One bar must trip all three poles of a 400 V breaker. Datum: its axis, at the middle pole; z forward, y toward the mechanism, in mm.

- Bearings: slots 7.9 wide in 4.7 mm partitions at x ±24, open forward; the lid closes them at z 4.
- Latch: its heel presses toward the axis from radius 10, at 55° from y toward z. Hold it by 1 mm.
- Armatures: 40 wide, 2 thick, at x 0 and ±48, z −11 to −31, back face at y 1.5; rivet holes 3.1 at ±5, z −17.
- Bimetal screws: push toward +y at z −8, from y −1.7.
- Button: x −58, y −11; pushes back 2.2 from z 2.
- Return spring: bore 4.8, x −48, y 9, seated at z 2.
- Alarm switch: pressed by an M4 adjusting screw at x 47.7, z 11.15, leaving its support at y 4; tripping frees 1.7 of stroke.

Tripping turns it 12°, against an estimated 0.17 N m. Heaters nearby reach 110 °C. We build 6,000 yearly.

Three phases meet on this bar, beside heaters at 110 °C, so it is pressed from BMC: one insulating piece with every lever moulded on.

The body is 10 mm thick, but the journals are 7.6. Their tops lie 0.2 mm under the lid's face; at 10 mm they would stand 1 mm above it and hold the lid open. The shoulders beside them keep the bar in place lengthwise.

The sear's face stands square to its radius, so the latch pushes through the axis and hardly turns the bar. A catch of 1 mm at radius 10 lets go after 5.7° of the 12°. The button's 2.2 mm at 11 mm gives about 11.5°, which is enough.

Each pole has a paddle 20 wide and 3 thick, with the armature riveted on one side and the bimetal's screw pushing on the other. The spring's lug has a peg inside the coil. The alarm finger, 8 mm thick for its M4 thread, moves 11.15 × sin 12° = 2.3 mm, more than the switch's 1.7.

The model, in CadQuery:

```python
"""Trip bar."""

from math import cos, radians, sin, tan
import cadquery as cq


def polar(radius, angle, origin=(0, 0)):
    return (origin[0] + radius * cos(radians(angle)), origin[1] + radius * sin(radians(angle)))


def turned(point, angle, origin=(0, 0)):
    """Where a point of a lever lies when the lever stands at that angle on its pivot."""
    return polar(point[1], angle + 90, polar(point[0], angle, origin))


DRAFT = 0.6
SIDES = (-1, 1)
BREAKER_H = 257
SEAM = 65
POLE_PITCH = 48
POLES = (-POLE_PITCH, 0, POLE_PITCH)
ROOM_W = 43.4
TRIP_AT = (-76, 61)
TRIP_D = 10
TRIP_JOURNAL = 7.6
TRIP_L = 2 * POLE_PITCH + 30
SEAR_ANGLE, SEAR_R, SEAR_CATCH, SEAR_W = 55, 10, 1, 10
SEAR_BACK = [turned(p, SEAR_ANGLE) for p in (polar(2, 90 - SEAR_ANGLE, (SEAR_R, SEAR_CATCH / 2)), (SEAR_R - 1, 4.5), (0, 4.5))]
PADDLE_W, PADDLE_T, PADDLE_L = 20, 3, 22
ARMATURE_RIVET_X, ARMATURE_RIVET, RIVET_HOLE = 5, 17, 3.1
TRIP_SPRING_D = 6
TRIP_SPRING_WIRE = 0.6
TRIP_SPRING_ARM = 9
TRIP_LUG_W, TRIP_LUG_T, PEG_L = 8, 4, 3
BUTTON_X = -58
BUTTON_ARM = 11
V3_T = 10.3
V3_PLUNGER = (6.3, 10.75)
ALARM_X = 54
BAY_FLOOR = 2
SIGNAL_Z = SEAM + BAY_FLOOR
FINGER_W, FINGER_T, FINGER_END = 9, 8, 4.5  # it carries the alarm switch's adjusting screw, and ends so far beyond the screw's axis
ADJUSTER_D = 4
ALARM_FINGER_Y = TRIP_AT[0] + FINGER_T / 2
ALARM_ADJUSTER = (ALARM_X - V3_PLUNGER[0], ALARM_FINGER_Y - TRIP_AT[0], SIGNAL_Z + V3_T / 2 - TRIP_AT[1])


def both_sides(points):
    """The corners of a right half, followed by their mirror images."""
    return points + [(-x, y) for x, y in reversed(points) if x]


def pad(width, height, radius):
    return cq.Sketch().rect(width, height).vertices().fillet(radius)


drilled = True

x_screw, face, z_screw = ALARM_ADJUSTER
catch, body, neck, end = SEAR_CATCH / 2, TRIP_D / 2, TRIP_JOURNAL / 2, TRIP_L / 2
near, far = (POLE_PITCH / 2 + s * ((POLE_PITCH - ROOM_W) / 2 + 0.3) for s in SIDES)
sear = [turned(p, SEAR_ANGLE) for p in ((0, -catch), (SEAR_R, -catch), (SEAR_R, catch))] + SEAR_BACK
button_root, spring_root = (TRIP_LUG_T + 2 * arm * tan(radians(DRAFT)) for arm in (BUTTON_ARM, TRIP_SPRING_ARM))

bar = (
    cq.Workplane("XY")
    .polyline(both_sides([(near - 0.2, body), (near, neck), (far, neck), (far + 0.2, body), (end - 0.3, body), (end, 0)]))
    .close()
    .revolve(360, (0, 0, 0), (1, 0, 0))
)

paddles = cq.Workplane("XY").pushPoints([(x, 0) for x in POLES]).rect(PADDLE_W, PADDLE_T).extrude(-PADDLE_L)
bar = bar.union(paddles).edges("|Y and <Z").fillet(1.5)

# the sear is widest where the mould parts and drafted both ways from there
sear_section = cq.Workplane("YZ", origin=(-SEAR_W, 0, 0)).polyline(sear).close().extrude(2 * SEAR_W)
sear_lever = (
    cq.Workplane("XZ")
    .rect(SEAR_W, BREAKER_H)
    .extrude(50, taper=DRAFT)
    .mirror("XZ", union=True)
    .intersect(sear_section)
)

# presses the alarm switch
finger = (
    cq.Workplane("XZ", origin=(x_screw, 0, (z_screw + FINGER_END) / 2))
    .placeSketch(pad(FINGER_W, z_screw + FINGER_END, 0.5))
    .extrude(FINGER_T / 2, taper=DRAFT)
    .mirror("XZ", union=True)
)

# takes the button
button_lug = (
    cq.Workplane("XZ", origin=(BUTTON_X, 0, 0))
    .placeSketch(pad(TRIP_LUG_W, button_root, 0.5))
    .extrude(BUTTON_ARM + 4, taper=DRAFT)
)

# takes the spring
spring_lug = (
    cq.Workplane("ZX", origin=(-POLE_PITCH, 0, 0))
    .placeSketch(pad(spring_root, TRIP_LUG_W, 0.5))
    .extrude(TRIP_SPRING_ARM + 3.5, taper=DRAFT)
)
peg = (
    cq.Workplane("XY", origin=(-POLE_PITCH, TRIP_SPRING_ARM, 0))
    .circle(TRIP_SPRING_D / 2 - TRIP_SPRING_WIRE)
    .extrude(TRIP_LUG_T / 2 + PEG_L, taper=3)
)

bar = bar.union(sear_lever).union(finger).union(button_lug).union(spring_lug).union(peg)

rivets = (
    cq.Workplane("XZ", origin=(0, PADDLE_T, 0))
    .pushPoints([(x + s * ARMATURE_RIVET_X, -ARMATURE_RIVET) for x in POLES for s in SIDES])
    .circle(RIVET_HOLE / 2)
    .extrude(2 * PADDLE_T)
)
bar = bar.cut(rivets)

if drilled:
    bar = bar.cut(cq.Workplane("XZ", origin=(x_screw, face, z_screw)).circle(ADJUSTER_D / 2).extrude(FINGER_T))

result = bar
```
